On each side of a prosthetic knee an oval pocket holds a circuit board with a switch, and this cover, 2,400 a year, must keep water out to IP67, frame a soft push button 22.8 x 10.8 mm with round ends, and come off for service without visible screws. Heights are from the pocket's floor: the wall is an oval of 39.6 x 30.6 mm up to 3.3, with a groove 0.6 deep round its lowest 1.5; above a ledge it widens to 42 x 33, and the frame's outer face is at 7.5. The board, 36.4 x 27.4 and 1 thick, lies on the floor with a 1.5 mm high switch in its middle, the button's middle is 1.8 off centre along the oval, its flange laps 1.2 under the cover and is glued to it all round, and knocks against furniture are normal.

Polycarbonate takes the knocks and is springy enough to snap, so the cap is one injection moulding.

A skirt goes down to the floor round the board. On each long side a slit 18 mm long frees a strip 1.6 mm high, and a barb in its middle springs 0.4 mm into the pocket's groove. The barbs slope both ways, so the cap also pulls out: a 4 mm notch in the rim, undercut, takes a hook.

The rim is 41.7 x 32.7 mm and ends 0.1 mm under the frame's face. Between the rim and the ledge stays a channel 1.26 mm wide for a 1.5 mm O-ring, which is squeezed sideways and so doesn't push the cap off.

The top is dished down to the button's opening, 23 x 11 mm. A flat on one end of the rim lies 0.6 mm from the frame, and the moulding gate's stub has its room in that gap.

The part in CadQuery (millimetres):

```python
"""Knee cap."""

import cadquery as cq

EYE_A = 21
EYE_B = 16.5
EYE_SEAL = 1.2
LOOSE = 0.1
DISH_RIM, DISH_LOW = 7.4, 5.3
DISH_WALL, DISH_EDGE, DISH_ROOM, SKIRT_FOOT = 1.3, 2, 4.9, 0.95
BARB, BARB_L, BARB_RAMP, BARB_TOP = 0.4, 4, 0.8, 1.05  # beyond the seat, long, and its heights
BRIDGE, BRIDGE_SLIT = (18, 1.6), 1.1  # each barb stands on a springy strip of the skirt
PRY_W, PRY_GAP, PRY_DEEP, PRY_Z = 4, 0.55, 1.15, 6.4  # takes a hook that draws the cap
GATE_GAP = 0.6  # a flat on the rim keeps the gate's vestige off the frame
BUTTON = (23, 11)
BUTTON_X = 1.8
UP = (True, True, False)


def oval(less, x=0, z=0):
    return cq.Workplane("XY", origin=(x, 0, z)).ellipse(EYE_A - less, EYE_B - less)


def loft(sections, ruled=False):
    return cq.Workplane(obj=cq.Solid.makeLoft([section.val() for section in sections], ruled))


def block(length, width, height, place):
    return cq.Workplane("XY", origin=place).box(length, width, height, centered=UP)


def dish(rim, z_rim, z_low):
    """The hollow of a cap: from its rim down to the land round the button."""
    low = cq.Workplane("XY", origin=(BUTTON_X, 0, z_low)).ellipse(BUTTON[0] / 2 + 2.2, BUTTON[1] / 2 + 3)
    return loft([low, oval(rim + 2.8, BUTTON_X / 2, z_low + 0.35 * (z_rim - z_low)), oval(rim, z=z_rim)])


def skirt_room():
    return loft([oval(EYE_SEAL + LOOSE + SKIRT_FOOT), oval(EYE_SEAL + DISH_WALL, z=DISH_ROOM)])


under = DISH_LOW - DISH_WALL
cap = loft([oval(EYE_SEAL + LOOSE), oval(EYE_SEAL + LOOSE / 2, z=DISH_RIM - DISH_EDGE)])

# a barb on each long side, sloped both ways
barbs = loft(
    [
        oval(EYE_SEAL - out, z=z)
        for z, out in ((0, -2 * LOOSE), (BARB_RAMP, BARB), (BARB_TOP, BARB), (BRIDGE[1], -2 * LOOSE))
    ],
    ruled=True,
).intersect(block(BARB_L, 2 * EYE_B, BRIDGE[1], (0, 0, 0)))

cap = (
    cap.union(barbs)
    .union(oval(0.15, z=DISH_RIM - DISH_EDGE).extrude(DISH_EDGE))
    .edges(">Z")
    .fillet(0.5)
    .cut(dish(1, DISH_RIM, DISH_LOW))
    .cut(skirt_room().cut(dish(EYE_SEAL + DISH_WALL + 0.2, DISH_ROOM, under)))
    .cut(block(BRIDGE[0], 2 * EYE_B, BRIDGE_SLIT, (0, 0, BRIDGE[1])))
)
for deep, top in ((PRY_GAP, DISH_RIM), (PRY_DEEP, PRY_Z)):
    cap = cap.cut(block(PRY_W, 2 * deep, top - DISH_RIM + DISH_EDGE, (0, -EYE_B, DISH_RIM - DISH_EDGE)))
cap = cap.cut(block(2 * GATE_GAP, 2 * EYE_B, DISH_EDGE, (EYE_A, 0, DISH_RIM - DISH_EDGE)))
cap = cap.cut(cq.Workplane("XY", origin=(BUTTON_X, 0, 0)).slot2D(*BUTTON).extrude(DISH_RIM))

result = cap
```
